We need the wheel rim of a 1/18-scale robot car. It's the most visible moving part and should look like a black, glossy road-car wheel. Datum: the middle of the tyre, z outward.

- Tyre: rubber, 27 mm wide, its 56.4 mm bore reaching from z = -11 to 11. Between z = -9 and 9 that bore is a foam ring, so only a 2 mm band at each end of the bore is rubber. On the outer side it has a 61.2 mm recess beyond z = 11. It will be glued.
- Drive: an aluminium hexagon, 12 mm across flats, 13.6 mm over its corners, ending at z = 2 with a 1.6 mm chamfer.
- Axle 4 mm, threaded from z = 2.5 to 10, with an M4 nut of 7 mm across flats and 5 mm high, turned by a socket.
- Hub parts within 36 mm diameter reach outward as far as z = -3.5.
- Loads: 50 N on the tread, 0.26 N·m drive.
- 400 a year; up to EUR 5,000 for tooling.

Four hundred a year, thin spokes and a glossy face point to moulded ABS. To keep the mould to two halves without slides, every surface must release along the axle.

The barrel's outside narrows from 57.4 mm at the lip to 56.9 mm near the inner end, and its inside widens away from the spokes both ways. The halves part along the spokes' back edges and under the lip. The sides of the spokes and of the rings they join, the lip's edge and the axle hole would drag in the mould if they ran straight along the axle. They have about 1 degree of draft away from the parting line, 0.05 mm over the spokes' 2.8 mm, and the hole is 4.2 mm at its narrowest, under the nut. The tyre's 56.4 mm bore is stretched on to the barrel, and the 61 mm lip fills its outer recess.

Ten forked spokes, 2.8 mm deep with branches 1.5 to 1.7 mm wide, join the barrel to a hub about 17 mm across. The hexagon's pocket is 12.16 mm across flats at its floor and opens by a slight draft. Its corners have 1 mm radii and its foot 0.8 mm, as sharp ones would start cracks. A 2.5 mm web lies between hexagon and nut, under a recess at least 12 mm wide for the socket. The hub's back is at z = -2.6, 0.9 mm clear of the parts behind it.

The part in CadQuery (millimetres):

```python
"""Rim."""

from math import atan2, cos, degrees, hypot, radians, sin
import cadquery as cq

TRACK = 152
TYRE_W = 27
KINGPIN_X = 60
HEX_AF, HEX_X = 12, (12.9, 18)  # 12 mm model-car wheel hexagon
LIP_D, BEAD_D = 61, 57.4
LIP_T, RIM_FILLET = 2.5, 0.8  # the lip reaches under the step of the dish; inside corners
SPOKES, SPOKE_W, SPOKE_T = 10, 1.5, 2.8
SPOKE_Z = (3, 9)  # from behind the bowed spokes to before them, where their widths are measured
DRAFT = 0.0175  # 1 degree, on each side
HEX_FLOOR = KINGPIN_X + HEX_X[1] - TRACK / 2
HEX_POCKET = (HEX_AF + 0.16, 6, 1)  # across the flats at its floor, depth, corner radius
NUT_FLOOR = HEX_FLOOR + 2.5


def outline(points):
    """A closed sketch through (u, v) corners; a third number rounds that corner."""
    corners = [p[:2] for p in points]
    sketch = cq.Sketch().polygon(corners + corners[:1])
    for u, v, radius in (p for p in points if len(p) == 3):
        sketch = sketch.vertices(cq.selectors.NearestToPointSelector((u, v, 0))).fillet(radius).reset()
    return sketch


def turned(profile):
    """Revolves a closed (diameter, z) outline about Z."""
    section = outline([(p[0] / 2, *p[1:]) for p in profile])
    return cq.Workplane("XZ").placeSketch(section).revolve(360, (0, 0, 0), (0, 1, 0))


def polar(radius, angle):
    return (radius * cos(radians(angle)), radius * sin(radians(angle)))


def rim_section():
    """The rim's barrel: a lip and a stepped dish outside, drafted away from the spokes."""
    edge = TYRE_W / 2
    return [
        (LIP_D - 0.1, edge - 0.2),
        (LIP_D, edge - LIP_T),
        (BEAD_D, edge - LIP_T, RIM_FILLET / 2),
        (BEAD_D - 0.5, 1 - edge),
        (BEAD_D - 1.3, 0.5 - edge),
        (BEAD_D - 3, 0.5 - edge),
        (BEAD_D - 3.6, 3.6, 0.6),
        (50.5, 3.6),
        (50.6, 6.4),
        (BEAD_D - 3.8, 6.4, 0.6),
        (BEAD_D - 3, edge - 1.4),
        (BEAD_D + 0.4, edge - 1.2, RIM_FILLET / 2),
        (BEAD_D + 0.8, edge - 0.2),
    ]


def spoke_face(drop):
    """The bowed outer face of the spokes, from the hub to the barrel, as (radius, z)."""
    return [(7.5 - DRAFT * drop, 8.4 - drop), (15, 8.9 - drop), (25.6, 6.4 - drop)]


def spoke_bar(a, b, width):
    """A straight bar of a spoke between two (x, y) places, drafted so that it widens toward its back."""
    (low, high), half = SPOKE_Z, width / 2
    foot = half + DRAFT * (high - low)
    return (
        cq.Workplane("YZ")
        .polyline([(-foot, low), (foot, low), (half, high), (-half, high)])
        .close()
        .extrude(hypot(b[0] - a[0], b[1] - a[1]))
        .rotate((0, 0, 0), (0, 0, 1), degrees(atan2(b[1] - a[1], b[0] - a[0])))
        .translate((a[0], a[1], 0))
    )


def hex_pocket():
    """The room for the wheel hexagon, drafted, with round corners and a round foot."""
    flats, depth, corner = HEX_POCKET
    hexagon = cq.Sketch().regularPolygon(flats / 2 / cos(radians(30)), 6, angle=30).vertices().fillet(corner).reset()
    return (
        cq.Workplane("XY", origin=(0, 0, HEX_FLOOR))
        .placeSketch(hexagon)
        .extrude(-depth, taper=-0.6)
        .faces(">Z")
        .edges()
        .fillet(RIM_FILLET)
    )


fork = spoke_bar((8, 0), (13.5, 0), SPOKE_W + 0.7)
for s in (1, -1):
    fork = fork.union(spoke_bar((12, 0), polar(27, s * 10), SPOKE_W))

low, high = SPOKE_Z
spokes = turned([(0, low), (19 + 2 * DRAFT * (high - low), low), (19, high), (0, high)])
for i in range(SPOKES):
    spokes = spokes.union(fork.rotate((0, 0, 0), (0, 0, 1), i * 360 / SPOKES))

# ten forked spokes, cut from a bowed disc
outer, inner = spoke_face(0), spoke_face(SPOKE_T)
rim = (
    cq.Workplane("XZ")
    .moveTo(*outer[0])
    .threePointArc(outer[1], outer[2])
    .lineTo(*inner[2])
    .threePointArc(inner[1], inner[0])
    .close()
    .revolve(360, (0, 0, 0), (0, 1, 0))
    .intersect(spokes)
)
rim = rim.union(turned(rim_section()))
rim = rim.union(turned([(0, -2.6), (16.6, -2.6), (17, 7.5), (13, 8.3), (12, NUT_FLOOR), (0, NUT_FLOOR)]))
rim = rim.cut(hex_pocket())
rim = rim.cut(
    turned([(0, 0), (4.2 + 2 * DRAFT * NUT_FLOOR, 0), (4.2, NUT_FLOOR), (0, NUT_FLOOR)])
)  # axle hole, narrowest under the nut

result = rim
```
